- Holds 10 litres of crop spray between a drone's legs, and carries pump and battery. 3,000 a year.
- Datum: ground, machine centre; nose toward -y.
- Four leg clamps have faces centred at (±155, ±59, 197) that lean inward by 22 degrees at the top, each with two M5 screws at ±20 mm along y.
- On top: a battery plate with its underside at z = 269 and M5 screws at (±45, ±119). The pack reaches y = -112, and filling must be possible with it in place.
- Below: a pump of 76 x 123 x 52 mm centred at y = 84, its foot's upper face at z = 121, with M5 screws at x = ±31, y = 70 and 120.
- Screw caps: filler on a 100 mm neck, outlet on a downward 40 mm neck at y = -88; thread pitch 4 mm.
- All M5 screws enter bosses with a 3 mm flange and a 10 mm body.
- Liquid, pack and pump press with about 430 N in a hard landing; inner pressure 0.025 bar.

HDPE withstands the chemicals. At 3,000 a year a rotational mould costs far less than a blow mould, and it allows this mix of belly, spout and recesses in one hollow piece with 3 mm walls.

The belly fills the room between the splayed legs and is widest at mid-height. Channels in its sides give the clamps flat faces. A step in the underside takes the pump. The filler stands on a spout at y = -196, clear of the pack, and gussets tie the spout to the belly. Sloping lower faces lead the liquid toward the outlet. Beads stiffen the top under the battery plate.

Threads for M5 would be weak in a 3 mm wall, so 16 holes are drilled and bosses are spin-welded in. The eight at the clamps share 430 N, about 54 N each. The necks are moulded shut, with their threads outside, and cut open afterwards.

The model, in CadQuery:

```python
"""Tank."""

import math
import cadquery as cq

SPONGE = (3, 2)  # closed-cell seals, free and fitted
LEG_Y = 59
SPLAY = 22
SKID_X = 254
PAD = (33, 162)
SKID_Z = PAD[0] / 2
LEG_L = 355
CLAMP_AT = 204  # up the leg
CLAMP_REACH = 24
CLAMP_SCREW_Y = 20
TANK_Z = (110, 266)
TANK_WALL = 3
TANK_CORNER = 10
FILLER_Y = -196
FILLER_D = 100
NECK_PITCH = 4
SPOUT_Z = 252
SPOUT_R = 69
SPOUT_ROOT_Y = -134.7
GUSSET_TIP = (60, -198, 228)
GUSSET_CORNER = 5
FILLER_TOP = 272
OUTLET_Y = -88
OUTLET_D = 40
RIDGE = 2  # height of the necks' threads
RIDGE_TIP = 0.7
RIDGE_FLANK = 20
RIDGE_TOP = -6.5
OUTLET_END = 94
OUTLET_GASKET = (3, 2.6)  # free and fitted
PUMP_Y = 84
PUMP_BAY_Z = 124
PUMP_SCREWS = [(x, PUMP_Y + y) for x in (-31, 31) for y in (-14, 36)]
INSERT_D = 10
INSERT_FLANGE = (16, 3)
PLATE_SCREWS = [(x, y) for x in (-45, 45) for y in (-119, 119)]


def tan(degrees):
    return math.tan(math.radians(degrees))


def polar(radius, degrees):
    """The point at that radius and angle."""
    return (radius * math.cos(math.radians(degrees)), radius * math.sin(math.radians(degrees)))


def pad(length, width, root, top, draft):
    """A rib or pad along Z that has its size at the top and widens toward the root."""
    grow = abs(top - root) * tan(draft)
    return (
        cq.Workplane("XY")
        .workplane(offset=root)
        .rect(length + 2 * grow, width + 2 * grow)
        .workplane(offset=top - root)
        .rect(length, width)
        .loft(ruled=True)
    )


LEAN = cq.Location((0, 0, 0), (0, 1, 0), -SPLAY)


def rounded_block(facets, radius, inset):
    """A block symmetric about x = 0, cut by facets (a point, the outward way), with rounded edges; inset takes a wall off it."""
    block = cq.Workplane("XY").box(1000, 1000, 1000)
    for (x, y, z), (a, b, c) in facets:
        for side in (1, -1) if a else (1,):
            out = cq.Vector(side * a, b, c).normalized()
            start = cq.Vector(side * x, y, z) - out * radius
            block = block.cut(cq.Solid.makeCylinder(2000, 2000, start, out))
    shells = block.solids().shell(radius - inset).shells().vals()
    outer = max(shells, key=lambda s: s.Area())
    return cq.Workplane(obj=cq.Solid.makeSolid(outer))


FLIP = cq.Location((0, 0, 0), (1, 0, 0), 180)
FILLER = cq.Location((0, FILLER_Y, FILLER_TOP + SPONGE[1]))
OUTLET = cq.Location((0, OUTLET_Y, OUTLET_END - OUTLET_GASKET[1]))
LEG_FOOT = cq.Location((SKID_X, 0, SKID_Z)) * LEAN
TANK_SIDE = ((LEG_FOOT * cq.Location((-CLAMP_REACH - INSERT_FLANGE[1], 0, CLAMP_AT))).toTuple()[0], (1, 0, tan(SPLAY)))


def thread_turns(crest, tip, top, turns):
    """Turns of a neck's thread that end at that height."""
    depth = RIDGE + 0.4
    foot = tip / 2 + depth * tan(RIDGE_FLANK)
    turn = (
        cq.Workplane("XZ")
        .polyline([(crest - depth, -foot), (crest, -tip / 2), (crest, tip / 2), (crest - depth, foot)])
        .close()
        .sweep(cq.Wire.makeHelix(NECK_PITCH, NECK_PITCH, crest), isFrenet=True)
    )
    return [turn.val().moved(cq.Location((0, 0, top - k * NECK_PITCH))) for k in range(1, turns + 1)]


def neck_threads():
    return [ridge.moved(place) for place, d in ((FILLER, FILLER_D), (OUTLET * FLIP, OUTLET_D)) for ridge in thread_turns(d / 2 + RIDGE, RIDGE_TIP, RIDGE_TOP, 2)]


def neck(d, root, end, inset):
    out = math.copysign(1, end - root)
    r, wall, flare = d / 2 - inset, root - out * inset, 0.2 + 0.6 * inset
    return (
        cq.Workplane("XZ")
        .polyline([(0, end), (r, end), (r, wall + out * flare), (r + flare + 1, wall - out), (0, wall - out)])
        .close()
        .revolve(360, (0, 0, 0), (0, 1, 0))
    )


def tank_form(inset):
    """The tank's outside, or with a wall's inset its inside."""
    bottom, top = TANK_Z
    side_point, side_way = TANK_SIDE
    bulge = (side_point[0] + 12, 0, side_point[2])
    belly = [((0, 0, top), (0, 0, 1)), ((0, 0, bottom), (0, 0, -1)), (bulge, side_way), ((66, 0, bottom), (0.58, 0, -1)),
             ((0, -136, top), (0, -1, 0.1)), ((0, -124, bottom), (0, -1, -0.4)), ((0, 146, top), (0, 1, 0.25)), ((0, 134, bottom), (0, 1, -0.6)),
             ((112, -118, top), (1, -1, 0.35)), ((112, 124, top), (1, 1, 0.45))]
    spout = [((0, 0, SPOUT_Z), (0, 0, 1)), ((0, -60, 0), (0, 1, 0)), ((0, -130, bottom + 18), (0, -0.66, -1)), ((0, 0, bottom + 12), (0, 0, -1))]
    spout += [((polar(SPOUT_R, a)[0], FILLER_Y + polar(SPOUT_R, a)[1], SPOUT_Z), (polar(1, a)[0] if a > -90 else 0, polar(1, a)[1], -0.3)) for a in range(-90, -14, 15)]
    gussets = [(GUSSET_TIP, (0.7, 0, 1)), (GUSSET_TIP, (1, -0.8, -0.5)), ((0, GUSSET_TIP[1] - 4, GUSSET_TIP[2]), (0, -1, -0.4)), ((0, -110, 0), (0, 1, 0)), ((0, 0, bottom + 34), (0, 0, -1)), ((0, 0, SPOUT_Z - 15), (0, 0, 1))]
    bay = [((0, 0, PUMP_BAY_Z), (0, 0, 1)), ((0, -30, PUMP_BAY_Z), (0, -1, 0.8))]
    form = (
        rounded_block(belly, TANK_CORNER, inset)
        .union(rounded_block(spout, TANK_CORNER, inset))
        .union(rounded_block(gussets, GUSSET_CORNER, inset))
        .cut(rounded_block(bay, TANK_CORNER, -inset))
    )
    # channels for the legs
    half = CLAMP_SCREW_Y + 10 + inset * tan(22.5)
    floor = -CLAMP_REACH - INSERT_FLANGE[1] - inset
    channel = (
        cq.Workplane("XY")
        .polyline([(floor, -half), (floor + 20, -half - 20), (floor + 20, half + 20), (floor, half)])
        .close()
        .extrude(LEG_L)
    )
    for leg in LEGS:
        form = form.cut(cq.Workplane(obj=channel.val().moved(leg)))
    form = form.union(neck(FILLER_D, SPOUT_Z, FILLER_TOP, inset).translate((0, FILLER_Y, 0)))
    form = form.union(neck(OUTLET_D, bottom, OUTLET_END, inset).translate((0, OUTLET_Y, 0)))
    flank = 2 * inset * tan(20)
    for y in (-93, -31, 31, 93):  # beads in the top
        form = form.cut(pad(2 * SKID_X, 20 + flank, 1, -3 - inset, 50).translate((0, y, top)))
    dent = pad(18 + flank, 40 + flank, 1, -5 - inset, 50)
    for (x, y, z), (a, b, c) in belly[-2:]:  # a dent in each corner
        for side in (1, -1):
            plane = cq.Plane((side * x, y, z), (-b, side * a, 0), (side * a, b, c))
            form = form.cut(cq.Workplane(obj=dent.val().moved(cq.Location(plane) * cq.Location((0, -45, 0)))))
    return form


LEGS = [cq.Location((0, 0, 0), (0, 0, 1), turn) * cq.Location((0, y if turn == 0 else -y, 0)) * LEG_FOOT for turn in (0, 180) for y in (-LEG_Y, LEG_Y)]  # front and rear on +x, then on -x
CLAMP_INSERTS = [leg * cq.Location((-CLAMP_REACH - INSERT_FLANGE[1], y, CLAMP_AT), (0, 1, 0), 90) for leg in LEGS for y in (-CLAMP_SCREW_Y, CLAMP_SCREW_Y)]
PLATE_INSERTS = [cq.Location((x, y, TANK_Z[1])) for x, y in PLATE_SCREWS]
PUMP_INSERTS = [cq.Location((x, y, PUMP_BAY_Z)) * FLIP for x, y in PUMP_SCREWS]
TANK_INSERTS = CLAMP_INSERTS + PLATE_INSERTS + PUMP_INSERTS

tank = tank_form(0).union(cq.Workplane("XY").newObject(neck_threads())).cut(tank_form(TANK_WALL))

# the melt rounds off this inner edge
tank = tank.cut(
    cq.Workplane("XY")
    .box(2 * SPOUT_R + 4, 2.4, 2.4)
    .rotate((0, 0, 0), (1, 0, 0), 45)
    .translate((0, SPOUT_ROOT_Y, SPOUT_Z - TANK_WALL))
)

# threaded bosses are spin-welded in instead of moulded in
tank = tank.cut(cq.Workplane("XY").pushPoints(TANK_INSERTS).cylinder(4 * TANK_WALL, INSERT_D / 2))

result = tank
```
